Design the side of a plasma chamber that sits loosely inside the RF coil of an ion source. Take z = 0 at the chamber's closed end and measure along its axis.

- At z = 56 mm it meets a flat stainless plate made for a mouth of 207 mm outside and 194 mm inside diameter.
- Three retainers, 5 mm wide, stand 3.2 to 3.5 mm behind that plate and reach in to a 204 mm circle. One may carry the whole chamber, 4.2 N.
- Behind them the coil's bore is 203 mm. Keep 0.5 mm clear after a sideways sag of 0.6 mm.
- A quartz glass disc, 3 mm thick and 189 mm across, closes the end between z = 0 and 3 mm. It is lowered in from the mouth. Its edge is a 45° cone, 184 mm across at z = 0 and 189 mm at z = 2.5 mm. The joint must be gas-tight, without crevices.
- 600 W at 13.56 MHz passes through; argon and oxygen plasma, up to 300 °C.
- There is vacuum both inside and outside the chamber, which must never carry the atmosphere.
- Yearly need: 300.

The RF field rules out metal, and a crevice-free joint to a quartz disc means fusing quartz to quartz. At 300 a year, tube formed on a glass lathe needs no mould.

The wall is 3 mm thick, like the disc, so the seam heats evenly. Its 200 mm body stays 0.9 mm from the coil after sagging.

At the mouth a lip 3 mm thick reaches out to 207 mm and keeps at least 0.2 mm of play, so the stainless parts never clamp it. One retainer carrying 4.2 N at 3.1 mm from the wall gives 4.2 × 3.1 / (5 × 3² / 6) = 1.7 MPa. A 1 mm root radius eases the corner and leaves a flat land for the retainers. The lip is ground and its rim lapped.

At the foot a heel with concentric 2 and 5 mm radii turns inward at constant thickness. It ends in two 45° bevels: the upper seats and centres the disc, the lower opens a groove for filler glass.

The part in build123d (millimetres):

```python
"""Wall. The ring inside the RF coil: a heel with the floor's seat at its foot, and the seating lip at its mouth."""

from build123d import *

HEIGHT = 56
BORE_D = 194
THICKNESS = 3  # alike in wall and floor, so that both sides of the seam heat evenly
LIP_D = 207  # centres in the source's grid mount; no standard flange
LIP_T = 3  # the source's retainers overlap the lip from behind, with play
LIP_CHAMFER = 0.4  # keeps the ground edges from chipping
LIP_ROOT_R = 1  # leaves a flat land for the retainers
MOUTH_CHAMFER = 0.8  # cleans up all round on the flame-formed bore
HEEL_R = 2  # inside, where the wall turns in to meet the floor
NOSE_R = 0.5  # between the heel's two 45 degree bevels, the upper of which seats the floor
BODY_D = BORE_D + 2 * THICKNESS
SEAM_D = BORE_D - 2 * HEEL_R  # the bevels start where the heel runs out
BEVEL = THICKNESS / 2
NOSE_D = SEAM_D - 2 * BEVEL
LIP_Z = HEIGHT - LIP_T

nose, seam, bore, body, lip = NOSE_D / 2, SEAM_D / 2, BORE_D / 2, BODY_D / 2, LIP_D / 2
with BuildPart() as wall:
    with BuildSketch(Plane.XZ) as section:
        Polygon((nose, BEVEL), (seam, 0), (body, 0), (body, LIP_Z), (lip, LIP_Z), (lip, HEIGHT),
                (bore, HEIGHT), (bore, THICKNESS), (seam, THICKNESS), align=None)
        for corner, radius in [
            ((nose, BEVEL), NOSE_R),
            ((body, 0), HEEL_R + THICKNESS),
            ((bore, THICKNESS), HEEL_R),
            ((body, LIP_Z), LIP_ROOT_R),
        ]:
            fillet(section.vertices().sort_by_distance(corner)[0], radius)
        for corner, size in [
            ((lip, LIP_Z), LIP_CHAMFER),
            ((lip, HEIGHT), LIP_CHAMFER),
            ((bore, HEIGHT), MOUTH_CHAMFER),
        ]:
            chamfer(section.vertices().sort_by_distance(corner)[0], size)
    revolve(axis=Axis.Z)

result = wall.part
```
